When a gear reducer is mounted, its nose sits in a bore that fixes its position, and its feet end up anywhere from 0 to 2 mm below the shelf they are screwed to; that gap has to be filled so that tightening does not bend the nose out of line. The reducer has a foot plate of 88 x 138 mm; along each 88 mm edge, 12 mm in from it, lies a row of two M8 threads 64 mm apart, and the screws can stand up to 1 mm off in any direction in the shelf's holes. Motor torque loads a row with about 0.7 kN, the place is dusty but dry, and 120 such rows are mounted a year.

The gap differs from one reducer to the next, so no single thickness will do. The filler is a pack of flat leaves of one outline, from 0.05 to 1 mm thick, chosen after measuring.

Each leaf is 88 x 24 mm and runs along the whole edge of the foot plate, so the screws clamp on solid metal. One leaf spans both screws, which keeps the gap the same at both. Its two holes are 10 mm, 64 mm apart: an M8 screw may stand 1 mm off and still pass. The corners are rounded to 2 mm.

I laser-cut the leaves from stainless 304 shim stock. It needs no plating, which would upset the thickness of a 0.05 mm leaf.

CAD program (build123d, mm):

```python
"""Foot shim. A pack of leaves from 0.05 to 1 thick, drawn as one"""

from build123d import *

SHIM_W = 24
SHIM_T = 1
FEET_HOLE = 10
FEET_XS = (111, 175)


def two_feet(pitch, x=0.0, y=0.0):
    return [(x - pitch / 2, y), (x + pitch / 2, y)]


def holes(points, d):
    """Round holes in the sketch that is being drawn."""
    with Locations(*points):
        Circle(d / 2, mode=Mode.SUBTRACT)


pitch = FEET_XS[1] - FEET_XS[0]
with BuildPart() as shim:
    with BuildSketch():
        RectangleRounded(pitch + SHIM_W, SHIM_W, 2)
        holes(two_feet(pitch), FEET_HOLE)
    extrude(amount=SHIM_T)

result = shim.part
```
